Two steel tubes end side by side at the top of a machine stand, at about 1.6 m, open and sawn. One cover should close both, and hide the edges from hands and wood dust.

- Tubes: 32 mm outside diameter, upright, axes 206 mm apart, ends level. They are welded and powder-coated, so expect a few tenths of a millimetre of error.
- Each tube has a pilot hole for a 3.5 mm tapping screw, 10 mm below its end, on the side facing away from the other tube.
- A steel plate lies against the tubes from 25 mm below their ends downwards; stay above it.
- It carries no load beyond knocks and the odd hand.
- Every machine has two such pairs of tubes, so 4,000 covers a year are needed.

At 4,000 a year a small mould is justified, and polypropylene stands knocks without cracking. The cover is a shallow tray with round ends, 243 mm long and 37 mm wide, with 2 mm walls throughout.

The skirt reaches 18 mm down the tubes. That takes in the screws at 10 mm and still ends 7 mm above the steel plate. Inside, the tray is 33.2 mm wide at its mouth, so the 32 mm tubes have 0.6 mm of play a side for coating and welding errors. The walls draw in by half a degree, inside and out, so that the part leaves the mould; at the top 0.4 mm of play remains.

The two 4 mm screw holes lie across the mould's opening direction. They are drilled afterwards, which spares the tool two slides. The outer top edge is rounded by 2.5 mm for hands, and the inner corner by 0.5 mm.

The model, in FreeCAD:

```python
"""Side cap."""

import math

import FreeCAD as App
import Part
from FreeCAD import Vector

LEG_X = 103
SIDE_CAP_W, SIDE_CAP_H, SIDE_CAP_T, CAP_SCREW_DOWN = 37.2, 20, 2, 10
CAP_SCREW_HOLE = 4
DRAFT = 1


def slope(degrees):
    return math.tan(math.radians(degrees))


def slot(r, z):
    """The outline around both legs, with ends of radius r."""
    return Part.Wire([
        Part.LineSegment(Vector(-LEG_X, -r, z), Vector(LEG_X, -r, z)).toShape(),
        Part.Arc(Vector(LEG_X, -r, z), Vector(LEG_X + r, 0, z), Vector(LEG_X, r, z)).toShape(),
        Part.LineSegment(Vector(LEG_X, r, z), Vector(-LEG_X, r, z)).toShape(),
        Part.Arc(Vector(-LEG_X, r, z), Vector(-LEG_X - r, 0, z), Vector(-LEG_X, -r, z)).toShape(),
    ])


def drafted_slot(width, height, rounding):
    """A slot block from the cap's rim up, narrowing with the draft, its top edge rounded."""
    bottom = SIDE_CAP_T - SIDE_CAP_H
    top = bottom + height
    r = width / 2
    block = Part.makeLoft([slot(r, bottom), slot(r - height * slope(DRAFT / 2), top)], True, True)
    top_edges = [e for e in block.Edges if abs(e.CenterOfMass.z - top) < 0.001]
    return block.makeFillet(rounding, top_edges)


def side_cap_form():
    """A tray over both legs of a stand; their ends lie on z = 0."""
    outside = drafted_slot(SIDE_CAP_W, SIDE_CAP_H, SIDE_CAP_T + 0.5)
    inside = drafted_slot(SIDE_CAP_W - 2 * SIDE_CAP_T, SIDE_CAP_H - SIDE_CAP_T, 0.5)
    return outside.cut(inside)


def side_cap_holes():
    """One drill through the two ends of a cap's skirt."""
    out = LEG_X + SIDE_CAP_W
    return Part.makeCylinder(CAP_SCREW_HOLE / 2, 2 * out, Vector(-out, 0, -CAP_SCREW_DOWN), Vector(1, 0, 0))


result = side_cap_form().cut(side_cap_holes())
Part.show(result)
```
